This piece holds one short pivot pin of a swinging drive unit against an upright steel wall, 12 mm thick. The pin is 20 mm in diameter, its axis horizontal and 35 mm in front of the wall. It sticks out 30 mm on one side to carry the unit's lug, whose force of 5 kN upward and 6 kN fore and aft acts 15 mm outside the piece; the lug can also push sideways on the piece with 3.5 kN. The wall has M12 threads 32 mm above and below the pin's axis, 20 mm from the piece's lug side. The pin has an 8.5 mm cross hole, also 20 mm from that side, and must be locked there from the front, yet come out for repair. Another wall stands 57 mm from the lug side, and a gusset 58 mm below the axis. We build 48 a year, for dusty indoor floors.

A solid block needs no welding, so it stays true and can be unbolted. It measures 40 × 60 × 94 mm, sawn from bright flat bar in S355, whose drawn faces serve as they are.

The pin sits in a reamed 20 mm bore over the full 40 mm, longer than the 30 mm that sticks out. Two 13.5 mm holes run through the 60 mm depth for M12 screws into the wall. Between each of them and the bore 15 mm of steel remains. Pulled off the wall at its overhang, the block loads each screw with about 8 kN: half of 6 kN, and half of 6 × 35 / 20 from tipping. The sideways push adds about 3 kN. That is little for an M12.

An M8 thread from the front meets the pin's cross hole; its screw stops the pin from turning or sliding out. Bore, holes and thread are made in one jig, and the block is zinc-plated.

CAD program (FreeCAD, mm):

```python
"""Pivot block."""

import FreeCAD as App
import Part
from FreeCAD import Vector

SIDES = (1, -1)
CLEAR = {3: 3.4, 4: 4.5, 5: 5.5, 6: 6.6, 8: 9, 10: 11, 12: 13.5, 16: 17.5}
CROSS_WALL_Y = 600
STEER_Y = 330
PIVOT_Y = 235
PIVOT_D = 20
PIVOT_BLOCK = (40, 60, 94)
PIVOT_BOLT_Z = 32
PIVOT_BLOCK_FRONT = CROSS_WALL_Y - PIVOT_BLOCK[1] - STEER_Y - PIVOT_Y


def make_pivot_block():
    """Bolted to the cross wall. The pin lies along z, and the face toward the lug is z = 0; x points to the wall."""
    width, depth, height = PIVOT_BLOCK
    block = Part.makeBox(depth, height, width, Vector(PIVOT_BLOCK_FRONT, -height / 2, 0))
    holes = [Part.makeCylinder(PIVOT_D / 2, width)]
    for s in SIDES:
        start = Vector(PIVOT_BLOCK_FRONT, s * PIVOT_BOLT_Z, width / 2)
        holes.append(Part.makeCylinder(CLEAR[12] / 2, depth, start, Vector(1, 0, 0)))
    start = Vector(PIVOT_BLOCK_FRONT, 0, width / 2)
    holes.append(Part.makeCylinder(8 / 2, -PIVOT_BLOCK_FRONT, start, Vector(1, 0, 0)))
    return block.cut(holes)


result = make_pivot_block()
Part.show(result)
```
